Behind a toy's face, something has to gather the light of two lamps and also carry the circuit board. Datum: centre of the face on the front of your flange; x left, y back, z up, in mm.

In front lie a film and a mask, with an oval outline of 62.2 by 47. The mask's 3 mm pegs come through at (±25.5, z 0) and are cemented to your piece. Its cut-outs span x ±18, z −17 to 13.

The board is 42 by 25, centred at z −2, with its front face at y 9.6. It takes 2.3 × 8 tapping screws at x ±17.3, z 1. Its two 3 mm lamps point forward at x ±9, z 0.

The head's front wall and two bars behind your flange, above z 19.6 and below z −20.5, hold the whole stack fore and aft. It is fixed by one more such screw, driven along x into a boss with its face at x 26.3, y 22.6, z −6.5. Drops from 850 mm; 200,000 a year.

Gathering light and holding the board suit one white ABS moulding, shaped as a cup with a flange.

The cup opens 43 by 35 mm at the front, wider than all the cut-outs, and narrows to 40 by 16 mm at its floor, 5.5 mm behind the flange's face. Its sloping walls throw the light forward and give the core ample draft. Flange and floor are 1.6 mm thick.

Two 6 mm holes in the back let the lamps look in. Two 5 mm bosses stand out behind it to carry the board at y 9.6, and run on into the cup, so that the screws have enough to bite. Each boss stands only 0.25 mm from the cup's side wall at the floor, and with nothing between them the core would end there in a lip of steel too thin to last at 200,000 a year. So a web 3 mm wide and as high as the boss joins it to the wall; that leaves no steel thinner than 0.8 mm.

The flange matches the mask's oval and has 3.1 mm holes for its pegs.

A tab 7 mm wide runs back from the flange to the fixing boss. Its screw slot is open at the back end, so that a mould that draws front to back forms it without a slide.

The part in CadQuery (millimetres):

```python
"""Reflector. The white cup behind the face, which carries the board.
The brief's datum lies at (0, -30.6, 106.5) here; the axes point the same way."""

import math
import cadquery as cq

WALL = 2.0
THIN = 1.6
DRAFT = 0.6
SCREW_LONG = 10
PILOT_D = 1.8
CLEAR_D = 2.5
BOSS_D = 5.0
FACE_Z = 106.5
FACE_W = 29.6
FACE_H = 22
FACE_FULL = 2.5
WINDOW_LAP = 1.5
MASK_Y = -32.1
MASK_T = 1.0
DIFFUSER_T = 0.5
DIFFUSER_Y = MASK_Y + MASK_T
REFLECTOR_Y = DIFFUSER_Y + DIFFUSER_T
STACK_Y = REFLECTOR_Y + THIN
REFLECTOR_BACK, REFLECTOR_Z, REFLECTOR_H, MASK_PEG_X, MASK_PEG_D = -23.5, 104.5, 19, 25.5, 3
BOARD_W = 42
BOARD_Y = -21
BOARD_HOLE_X = 17.3
BOARD_HOLE_Y = 3
FACE_LAMP_X = 9
FACE_LAMP_Y = 2
TAB_W = 7
FACE_MOUNT = (26.3, -8, 100)
LAMP_D = 3


def tan(angle):
    return math.tan(math.radians(angle))


def hoop(wide, high, full, count=32):
    """The points of a closed oval, beginning at its bottom; full says how square it is."""
    points = []
    for k in range(count):
        c, s = math.sin(k * math.tau / count), -math.cos(k * math.tau / count)
        r = (abs(c) ** full + abs(s) ** full) ** (-1 / full)
        points.append((r * c * wide, r * s * high))
    return points


def reflector_cup(inset):
    front = cq.Sketch().rect(2 * (23 - inset), 2 * (19 - inset)).vertices().fillet(12 - inset)
    back = (
        cq.Sketch()
        .rect(BOARD_W + 1 - 2 * inset, REFLECTOR_H - 2 * inset)
        .vertices()
        .fillet(5 - inset)
    )
    depth = REFLECTOR_BACK - inset - REFLECTOR_Y
    return (
        cq.Workplane("XZ", origin=(0, REFLECTOR_Y, REFLECTOR_Z))
        .placeSketch(front, back.moved(cq.Location(cq.Vector(0, 0, -depth))))
        .loft(ruled=True)
    )


x, y, z = FACE_MOUNT
lean = (y - STACK_Y) * tan(DRAFT)

# the flange, in the outline of the face window
points = hoop(FACE_W + WINDOW_LAP, FACE_H + WINDOW_LAP, FACE_FULL)
flange = (
    cq.Workplane("XZ", origin=(0, REFLECTOR_Y, FACE_Z))
    .spline(points, periodic=True, parameters=list(range(len(points) + 1)), makeWire=True)
    .extrude(-THIN)
)

# the tab, with an open slot for its screw
tab = (
    cq.Workplane("ZX", origin=(x - THIN / 2, STACK_Y, z))
    .rect(TAB_W + 2 * lean, THIN + 2 * lean)
    .extrude(y + TAB_W / 2 - STACK_Y, taper=DRAFT)
)
r = CLEAR_D / 2
slot = (
    cq.Sketch()
    .polygon([(-r, -r), (TAB_W, -r - 0.2), (TAB_W, r + 0.2), (-r, r), (-r, -r)])
    .vertices("<X")
    .fillet(r - 0.1)
)
tab_slot = cq.Workplane("YZ", origin=(x + 1, y, z)).placeSketch(slot).extrude(-THIN - 2)

cup = flange.union(reflector_cup(0)).union(tab).cut(reflector_cup(THIN)).cut(tab_slot)

# the board's bosses, widest at the cup's back wall
boss_z = REFLECTOR_Z + BOARD_HOLE_Y
root = BOARD_Y - REFLECTOR_BACK + 1
boss_r, pin_r = BOSS_D / 2, (BOSS_D - 0.3) / 2
boss = (
    cq.Workplane("XY", origin=(BOARD_HOLE_X, BOARD_Y, boss_z))
    .polyline([
        (0, 0),
        (boss_r, 0),
        (boss_r + root * tan(DRAFT), -root),
        (pin_r, -root),
        (pin_r - 3.6 * tan(DRAFT), -root - 3.6),
        (0, -root - 3.6),
    ])
    .close()
    .revolve(360, (0, 0, 0), (0, 1, 0))
)
# a web joins the boss to the cup's side wall, where the core would end in a thin lip
web = (
    cq.Workplane("XZ", origin=((BOARD_HOLE_X + BOARD_W / 2) / 2, REFLECTOR_BACK - 1, boss_z))
    .rect(BOARD_W / 2 - BOARD_HOLE_X, 3)
    .extrude(3.6, taper=DRAFT)
)
cup = cup.union(boss.union(web).mirror("YZ", union=True))

pilots = (
    cq.Workplane("XZ", origin=(0, BOARD_Y, boss_z))
    .pushPoints([(-BOARD_HOLE_X, 0), (BOARD_HOLE_X, 0)])
    .circle(PILOT_D / 2)
    .extrude(SCREW_LONG)
)
lamps = (
    cq.Workplane("XZ", origin=(0, BOARD_Y, REFLECTOR_Z + FACE_LAMP_Y))
    .pushPoints([(-FACE_LAMP_X, 0), (FACE_LAMP_X, 0)])
    .circle(LAMP_D)
    .extrude(6)
)
mask_holes = (
    cq.Workplane("XZ", origin=(0, REFLECTOR_Y, FACE_Z))
    .pushPoints([(-MASK_PEG_X, 0), (MASK_PEG_X, 0)])
    .circle((MASK_PEG_D + 0.1) / 2)
    .extrude(-WALL)
)

result = cup.cut(pilots).cut(lamps).cut(mask_holes)
```
